A keypad is built up on the flat roof of a small controller. This layer holds the flexible top films off the roof, so that the keys can move.

- Outline shared with the films: 94 x 82 mm, corners R4, centred on the datum.
- Switch buttons stand 0.5 mm above the roof and travel 0.25 mm.
- The keys are embossed 0.2 mm upwards in the upper film; the film under it is flat.
- Round keys, 11.5 mm: x = -13.6 and 32.4, y = 2.2 and -11.6.
- Rectangular keys, 14.3 x 11.7 mm: x = ±13.6 and ±32.4, y = -26.7.
- Displays, 30 x 14 mm at (-23.5, 20.3) and (22.5, 20.3), and lamps, 10.1 x 25.4 mm at (-37, -4.3) and (9, -4.3), must be seen through the keypad. The films need support over the roof's openings there, which are 34 x 16 mm and 12.5 x 28 mm on the same centres.
- Indoor use, up to 40 °C in the air and 65 °C at the case.
- 3,000 a year, with small tools only.

The thickness follows from the buttons: at 0.5 mm the lower film lies level with their tops, with neither a gap nor a preload. The 0.5 mm includes the adhesive on both faces: 0.4 mm of polyester with 0.05 mm of adhesive on each. When a switch closes, the film over it is still 0.25 mm above the roof.

Clear polyester can stay in place over the displays and lamps and carry the films there. The adhesive on both faces is left off in those areas, to keep them clear.

Each group of four keys gets one L-shaped opening instead of four separate holes. The film then has at least 2.3 mm beyond every key edge in which to bend. The corners have a 3 mm radius. The strips left are 5 mm wide between the two openings, 3.5 mm at the sides and 4 mm at the front, wide enough for a steel-rule die and for the adhesive to hold.

One edge is not held yet: in front of each lamp, the roof's opening, 28 mm long, leaves the polyester an overlap of only 0.2 mm, too little for the adhesive. Moving the polyester's edge 0.8 mm forward would cure that, but leave the film only 1.55 mm in which to bend behind the key. The roof's designer is therefore asked to shorten the lamp openings from 28 to 26.4 mm on the same centres, with corners of R1.5, before the parts are made. The spacer is drawn for these: the overlap is then 1 mm, and the lamps keep 0.5 mm of play at each end.

The model, in build123d:

```python
"""Key spacer."""

from build123d import *

CHANNELS = (-23, 23)
OVERLAY = (94, 82, 4)
SPACER, KEY_FIELD_R = 0.5, 3  # the buttons end level with the spacer; a key sinks by its emboss and its switch's travel
KEY_FIELD = [(-20.5, -37), (20.5, -37), (20.5, 11), (-1, 11), (-1, -18.5), (-20.5, -18.5)]  # where the overlay flexes


def film(outline, thickness):
    with BuildPart() as sheet:
        with BuildSketch():
            RectangleRounded(*outline)
        extrude(amount=thickness)
    return sheet.part


with BuildPart() as spacer:
    add(film(OVERLAY, SPACER))
    with BuildSketch() as fields:
        with Locations(*[(x, 0) for x in CHANNELS]):
            Polygon(*KEY_FIELD, align=None)
        fillet(fields.vertices(), KEY_FIELD_R)
    extrude(amount=SPACER, mode=Mode.SUBTRACT)

result = spacer.part
```
